- Joins the upper radiometer of a buoy to the junction housing below it, and seals both to IP68. Each must stay closed when the other is opened.
- Datum: the junction's top edge. Junction: Ø54.9 outside, Ø44 bore, opening to Ø45 over its first 8 mm. Three M3 countersunk screws enter radially, 5 mm below the edge.
- Radiometer: its lower edge is 47 mm above the datum. Bore Ø32, Ø33 over the first 8 mm, and three M3 screws 5 mm above the edge.
- A sheet tray stands inside the radiometer, 20 mm above its edge, on two M2.5 screws 19 mm apart and 3 mm off centre. In both joints the M3 screws are 120° apart, one of them on the side to which the tray's screws are offset.
- Five wires pass through a bought potted feed-through: M10 × 10, 16 mm hexagon, O-ring under its head, fitted from below.
- 100 N may press down on it. 40 a year.

Both joints are round and sealed, so this is a turned piece of 6061, anodised. Each end is a 20 mm spigot with two grooves for 2 mm O-rings. The grooves leave 1.6 mm, which squeezes the rings by 20%.

The first 7.5 mm of each spigot is 1 mm larger and fills the bore's wide mouth. The O-rings therefore pass the screw holes without touching their edges. The M3 threads are blind, so no screw opens a leak.

An 8 mm flange covers the junction's edge, and a Ø35 stalk makes up the other 39 mm. It is bored Ø25 from below, which leaves a 5 mm wall and room for a socket spanner round the feed-through's hexagon. The feed-through screws into a floor near the top and shuts the two rooms off from each other. Above it a Ø13 way leads the wires on and still clears the radial threads. The lower spigot's mouth is opened to Ø36.

CAD program (build123d, mm):

```python
"""Upper neck."""

import math
from build123d import *

PLAY = 0.1  # off the shaft of a running or sealing fit; anodising takes half of it
LEAD_IN = 0.5
PITCH = {2.5: 0.45, 3: 0.5, 4: 0.7, 5: 0.8, 6: 1, 8: 1.25, 10: 1.5}
POINT = math.tan(math.radians(31))  # height of a drill's point for each millimetre of radius
EDGE = 1
GLAND_W = 2.65
GLAND_DEPTH = 1.6
BIG_BORE, SMALL_BORE, SPIGOT_L, SPIGOT_GLANDS = 44, 32, 20, (10, 14.5)
PIN_ANGLES = (90, 210, 330)
PIN_Z = 5
PIN_DEPTH = 6.7
MOUTH_STEP = 1
MOUTH_L = 8
FEED_M = 10
FEED_L = 10
JUNCTION_D = 55
UPPER_FLANGE = 8
STALK_D = 35
STALK_L = 39
WAY_D, HOLLOW_D, HOLLOW_FLOOR, SKIRT_BORE, SKIRT_L = 13, 25, 4, 36, 11
TRAY_SCREW_Y = 3
SENSOR_TRAY = dict(width=24, height=64, screw_x=9.5)
SMALL_TAP = 6
sin, cos, tan = (lambda a, f=f: f(math.radians(a)) for f in (math.sin, math.cos, math.tan))
BASE = (Align.CENTER, Align.CENTER, Align.MIN)
DOWN = (0, 0, -1)


def polar(r, angle, z=0):
    return Vector(r * cos(angle), r * sin(angle), z)


def stack(*steps, mode=Mode.ADD):
    """Cylinders on the z axis: (diameter, from, to)."""
    for d, z0, z1 in steps:
        with Locations((0, 0, z0)):
            Cylinder(d / 2, z1 - z0, align=BASE, mode=mode)


def bore(*steps):
    stack(*steps, mode=Mode.SUBTRACT)


def groove(root_d, z, width):
    with Locations((0, 0, z)):
        ring = Cylinder(root_d, width, align=BASE, mode=Mode.PRIVATE) - Cylinder(root_d / 2, width, align=BASE, mode=Mode.PRIVATE)
    add(ring, mode=Mode.SUBTRACT)


def rims(piece, *circles):
    """The edges round the z axis at (diameter, height)."""
    return [e for e in piece.edges().filter_by(GeomType.CIRCLE) for d, z in circles
            if abs(e.radius - d / 2) < 1e-4 and (e.arc_center - Vector(0, 0, z)).length < 1e-4]


def drill(at, along, d, depth, point=False, sink=0):
    """A hole from its mouth, with a flat floor or the drill's point, and a 90 degree countersink."""
    with Locations(Plane(at, z_dir=along)):
        with Locations((0, 0, -1)):
            Cylinder(d / 2, depth + 1, align=BASE, mode=Mode.SUBTRACT)
        if point:
            with Locations((0, 0, depth)):
                Cone(d / 2, 0, d / 2 * POINT, align=BASE, mode=Mode.SUBTRACT)
        if sink:
            Cone(sink / 2, d / 2, (sink - d) / 2, align=BASE, mode=Mode.SUBTRACT)


def tap(at, along, m, depth):
    """A blind thread, with its core hole two pitches deeper."""
    drill(at, along, m - PITCH[m], depth + 2 * PITCH[m], point=True)
    drill(at, along, m, depth)


def pin_holes(d, z):
    """Mouth and direction of the three radial screws in a cylinder."""
    return [(polar(d / 2, a, z), polar(-1, a)) for a in PIN_ANGLES]


def spigot(piece, d, shoulder, way):
    """A plug for a seal bore: two O-ring glands, and three blind threads outside them."""
    stack(*[(size - PLAY, *sorted((shoulder, shoulder + way * length))) for size, length in ((d, SPIGOT_L), (d + MOUTH_STEP, MOUTH_L - LEAD_IN))])
    chamfer(rims(piece, (d - PLAY, shoulder + way * SPIGOT_L)), LEAD_IN)
    for z in SPIGOT_GLANDS:
        groove(d - 2 * GLAND_DEPTH, shoulder + way * (z + GLAND_W / 2) - GLAND_W / 2, GLAND_W)
    for hole in pin_holes(d + MOUTH_STEP - PLAY, shoulder + way * PIN_Z):
        tap(*hole, 3, PIN_DEPTH)


def tray_holes(tray, z):
    return [(side * tray["screw_x"], TRAY_SCREW_Y, z) for side in (-1, 1)]


JUNCTION_OD = JUNCTION_D - PLAY


def neck(piece, flange, stalk):
    """Closes the junction housing below z = 0, and carries a sensor housing and its tray above."""
    shoulder = flange + stalk
    floor = shoulder - HOLLOW_FLOOR
    stack((JUNCTION_OD, 0, flange), *[(STALK_D, flange, shoulder)] * bool(stalk))
    chamfer(rims(piece, (JUNCTION_OD, flange)), EDGE)
    chamfer(rims(piece, (JUNCTION_OD, 0)), LEAD_IN)
    spigot(piece, BIG_BORE, 0, -1)
    spigot(piece, SMALL_BORE, shoulder, 1)
    bore((HOLLOW_D, -SPIGOT_L, floor), (FEED_M, floor, floor + FEED_L), (WAY_D, floor + FEED_L, shoulder + SPIGOT_L))
    for at in tray_holes(SENSOR_TRAY, shoulder + SPIGOT_L):
        tap(at, DOWN, 2.5, SMALL_TAP)


with BuildPart() as piece:
    neck(piece, UPPER_FLANGE, STALK_L)
    bore((SKIRT_BORE, -SPIGOT_L, SKIRT_L - SPIGOT_L))

result = piece.part
```
